When a jack is laid flat, its handle must stay against the bar, although its weight pulls away with 6.4 Nm about a pivot 150.5 mm below this catch. The catch sits on the handle's round collar, in a groove with a bottom 47.5 mm across and a round profile of 1.95 mm radius; the bar's near edge is 35.5 mm from the collar's axis, and the bar is 22 mm thick, with edge flanges 7 mm wide and channels 7 mm deep behind them. A hand must be able to pull the handle free, and to turn the catch aside on its collar; 3,000 a year, in rain and mud.

The pull at the catch is 6.4 Nm / 0.15 m, about 43 N, and the catch must give way to a stronger one. One piece of sprung wire does both jobs.

I bend it from 3.5 mm spring steel, which fits the groove. It wraps 270 degrees round the collar, so it snaps on and can't fall off. Its inside is 47.3 mm, 0.2 less than the groove's bottom, so it grips but can still be turned.

Two mirrored legs pass the bar's flange with about 3 mm to spare, then hook some 6 mm deep into the channels behind it. The hooks are rounded, so a firm pull spreads them over the flange. The ends are folded back, which leaves no sharp wire towards the hand.

All the leg bends have a 7 mm radius, twice the wire's diameter. Zinc protects the wire. The holding moment is estimated at 11 to 20 Nm, still to be tested.

CAD program (CadQuery, mm):

```python
"""Handle clip."""

import math

import cadquery as cq

COLLAR_D = 49.5
CLIP_D = 3.5
GROOVE_H = 1
CLIP_WRAP = 135
CLIP_BEND_R = 7
GROOVE_R = (COLLAR_D + CLIP_D) / 2 - GROOVE_H
CLIP_R = GROOVE_R - 0.1  # the ring grips its groove, and is turned aside in it when the jack climbs so high that it would meet the clamp at the bar's upper end
CLIP_LEG = [(0, 90 - CLIP_WRAP), (14.8, 60), (3, -98), (9, -180), (7, 0)]  # straight, then bend; hooks 6 deep behind the bar's flange


def polar(radius, angle):
    a = math.radians(angle)
    return radius * math.cos(a), radius * math.sin(a)


def clip_path():
    """From the middle of the wrap to the end of the rear leg."""
    path = (
        cq.Workplane("XY")
        .moveTo(CLIP_R, 0)
        .threePointArc(polar(CLIP_R, CLIP_WRAP / 2), polar(CLIP_R, CLIP_WRAP))
    )
    heading = CLIP_WRAP + 90
    for straight, angle in CLIP_LEG:
        if straight:
            path = path.polarLine(straight, heading)
        if angle:
            chord = 2 * CLIP_BEND_R * math.sin(math.radians(abs(angle) / 2))
            path = path.tangentArcPoint(polar(chord, heading + angle / 2))
            heading += angle
    return path.wire()


clip = (
    cq.Workplane("XZ")
    .center(CLIP_R, 0)
    .circle(CLIP_D / 2)
    .sweep(clip_path())
    .mirror("XZ", union=True)
)

result = clip
```
